A spring on each side of a hinge lifts a lid through 85 degrees; this is the right one, 20,000 a year, with as many mirrored. The shut lid weighs down with 87 N mm, shared by the two, and friction comes on top, so each must give at least 55 N mm shut and still push slightly when open. It sits round a 2.5 mm pin in a trough 6.8 mm wide, between 15 and 24 mm from the lid's middle. The case offers a slot 2.7 mm behind the axis and 9.5 mm deep below it. The lid offers a notch 14.1 mm from the axis along the lid and 2.7 mm above it, 25 to 26.5 mm from the middle. Expect 37,500 openings and ethanol wipes.

A torsion spring fits round the pin and needs no other room. I wind it from 0.9 mm stainless spring wire with a mean diameter of 5.4 mm, an index of 6 that coils easily. The outside is 6.3 mm, inside the trough.

Eight turns at 0.95 mm pitch leave a small gap between them, so they don't rub. Counting the legs as 0.4 turn, and winding it 14 degrees when open and 99 when shut, the moment is 180,000 x 0.9⁴ x 0.275 / (10.8 x 5.4 x 8.4) = 66 N mm. The stress at the inside of the coil is then about 1,050 MPa; the life is to be tested.

Closing winds the coil tighter. It shrinks by about 0.2 mm and stays clear of the pin. One leg drops straight 9 mm into the case. The other runs 12.5 mm along the lid and turns outward in a short hook for the notch.

The model shows the spring fitted, with the lid open, so already wound 14 degrees. It must be made with the lid's leg 14 degrees further back than drawn. Made as drawn, it would give only 66 x 85 / 99 = 57 N mm shut and no push at all when open.

The model, in CadQuery:

```python
"""Right spring, drawn fitted with the lid open, so already wound 14 degrees; free, the lid's leg stands 14 degrees further back.
About the hinge axis, X, from the lid's middle. One leg points down into the case's slot, the other hooks into the lid's notch."""

from math import cos, radians, sin
import cadquery as cq

OPEN = 85
WIRE = 0.9
COIL_R = 2.7
COILS = 8
PITCH = 0.95
COIL_X = 15.7
FIXED_LEG, LID_LEG, HOOK_R, HOOK = 9, 12.5, 1.6, 1.6
side = 1

turns = COILS + (90 - OPEN) / 360
axis = cq.Plane(origin=(COIL_X, 0, 0), xDir=(0, 1, 0), normal=(1, 0, 0))
coil = cq.Wire.makeHelix(PITCH, PITCH * turns, COIL_R).moved(axis.location).Edges()[0]
up, out = cq.Vector(0, -cos(radians(OPEN)), sin(radians(OPEN))), cq.Vector(1, 0, 0)
tip, knee = coil.startPoint() - cq.Vector(0, 0, FIXED_LEG), coil.endPoint() + up * LID_LEG
hook = knee + (up + out) * HOOK_R
path = cq.Wire.assembleEdges(
    [
        cq.Edge.makeLine(tip, coil.startPoint()),
        coil,
        cq.Edge.makeLine(coil.endPoint(), knee),
        cq.Edge.makeTangentArc(knee, up, hook),
        cq.Edge.makeLine(hook, hook + out * HOOK),
    ]
)
spring = (
    cq.Workplane("XY", origin=tip.toTuple())
    .circle(WIRE / 2)
    .sweep(path, transition="transformed")
)

result = spring if side > 0 else spring.mirror("YZ")
```
